One leg of a pool cleaner's swinging vane stands in this arm, which joins it to its pivot shaft. The vane must float upright by itself, and people lift the whole machine by it.
- Datum: the pivot axis, at the leg's centreline.
- Shaft: 4.2 mm square through the arm, with a shoulder 7.5 mm inboard of the datum.
- Leg: 12 × 7 mm, its foot 32 mm above the axis. An ST2.9 × 13 screw crosses it at 40 mm.
- Swing: 22° each way, ended by fixed edges 22 mm above the axis and 15 mm either side.
- Housing: floor 9.5 mm below the axis; side walls 8.5 mm inboard and 18.5 mm outboard.
- Lift: 40 N, straight up.
- Sandy, chlorinated water. 100,000 a year.

To help the vane float upright, the arm has to be lighter than water. Polypropylene is, at about 0.9 g/cm³, and it moulds well.

The body is 16 × 11.8 mm near the top and tapers slightly down to a rounded hub, about 15 mm wide, which stays 1 mm off the inboard wall. The flanks are sized to meet the fixed edges at 22°.

The leg's socket has 0.25 mm of play a side at its mouth and closes to 0.07 mm at the foot, so the leg slides in easily and ends up snug. Below it the arm is cored out, which saves weight and evens the walls.

A boss on the far side gives the 13 mm screw something to bite. If the near wall, 2.05 mm thick, takes half the lift, it sees 20 / (2.9 × 2.05) = 3.4 MPa. The square hole is 0.06 mm under the shaft's size, so the arm can't slip round.

The model, in CadQuery:

```python
"""Vane arm. Z is the height over the pool's floor: the pivot axis lies along X at z = 72, and the leg's centreline at x = 0."""

from math import radians, tan
import cadquery as cq

THIN = 2.5  # wall of the inner mouldings
DRAFT = 1
RIB_DRAFT = 0.6  # on ribs, bosses and bores
PRESS = 0.06  # the square hole is this much smaller than the steel shaft
BOSS_D = 6.4
PILOT_D = 2.4
SKIN = 2  # left under a blind hole
RIM_Z = 60
HOLD_Z = RIM_Z  # the underside of the arm's housing
LEG_W = 12
LEG_Z = 104
LEG_T = 7
VANE_SCREW_Z = 112
ARM_BOSS_Y = 8.6
PIVOT_Z = 72
PIVOT_D = 6
PIVOT_AF = 4.2
ARM_W, ARM_T, ARM_CORNER = 16, 11.8, 2
CUFF_Z0, CUFF_Z1, CUFF = 118, 121.5, 0.3
ARM_SCREW_SEAT, ARM_HOLE_D = 5.7, 3
CUP_FLOOR_Z = HOLD_Z + THIN


def lean(height, angle=DRAFT):
    return height * tan(radians(angle))


def block(length, width, base, tip, angle=RIB_DRAFT, corner=0):
    """A rib, box or cored pocket, length by width at its base."""
    way = 1 if tip > base else -1
    outline = cq.Sketch().rect(length, width)
    if corner:
        outline = outline.vertices().fillet(corner).reset()
    plane = cq.Plane(origin=(0, 0, base), xDir=(1, 0, 0), normal=(0, 0, way))
    return cq.Workplane(plane).placeSketch(outline).extrude(abs(tip - base), taper=angle)


def arm_half(z):
    """Half the arm's thickness at that height."""
    return ARM_T / 2 - lean(CUFF_Z0 - z, RIB_DRAFT)


def arm_screw_holes():
    """The clearance hole and spot face on +Y, and the pilot in the boss on -Y."""
    wall = LEG_T / 2 - 1
    across = cq.Workplane("ZX", origin=(0, 0, VANE_SCREW_Z))
    clearance = across.workplane(offset=wall).circle(ARM_HOLE_D / 2).extrude(ARM_T - wall)
    spot_face = across.workplane(offset=ARM_SCREW_SEAT).circle(BOSS_D / 2).extrude(ARM_T - ARM_SCREW_SEAT)
    pilot = across.workplane(offset=-ARM_T).circle(PILOT_D / 2).extrude(ARM_T - wall)
    return clearance.union(spot_face).union(pilot)


def arm_boss():
    base = LEG_T / 2 + 1
    return (
        cq.Workplane("XZ", origin=(0, -base, VANE_SCREW_Z))
        .circle(BOSS_D / 2)
        .extrude(ARM_BOSS_Y - base, taper=2 * DRAFT)
    )


def square_bar(across, length):
    """Along X, with rounded corners."""
    return cq.Workplane("XY").box(length, across, across).edges("|X").fillet(0.5)


hub = arm_half(PIVOT_Z)
arm = (
    cq.Workplane("YZ")
    .moveTo(-hub, PIVOT_Z)
    .lineTo(-ARM_T / 2, CUFF_Z0)
    .lineTo(ARM_T / 2, CUFF_Z0)
    .lineTo(hub, PIVOT_Z)
    .threePointArc((0, PIVOT_Z - hub + 0.1), (-hub, PIVOT_Z))
    .close()
    .extrude(ARM_W, both=True)
    .intersect(block(ARM_W, ARM_T + 0.2, CUFF_Z0, CUP_FLOOR_Z, RIB_DRAFT, ARM_CORNER))
    .union(block(ARM_W + 2 * CUFF, ARM_T + 2 * CUFF, CUFF_Z0, CUFF_Z1, DRAFT, ARM_CORNER))
    .union(arm_boss())
)

# the leg's socket, and the coring under it
arm = (
    arm.cut(block(LEG_W + 0.5, LEG_T + 0.5, CUFF_Z1, LEG_Z))
    .cut(block(LEG_W + 1.5, LEG_T + 1.5, CUFF_Z1, CUFF_Z1 - 0.6, 45))
    .cut(block(LEG_W - 1, LEG_T - 0.4, LEG_Z, PIVOT_Z + PIVOT_D / 2 + SKIN))
    .cut(arm_screw_holes())
    .cut(square_bar(PIVOT_AF - PRESS, 2 * ARM_W).translate((0, 0, PIVOT_Z)))
)

result = arm
```
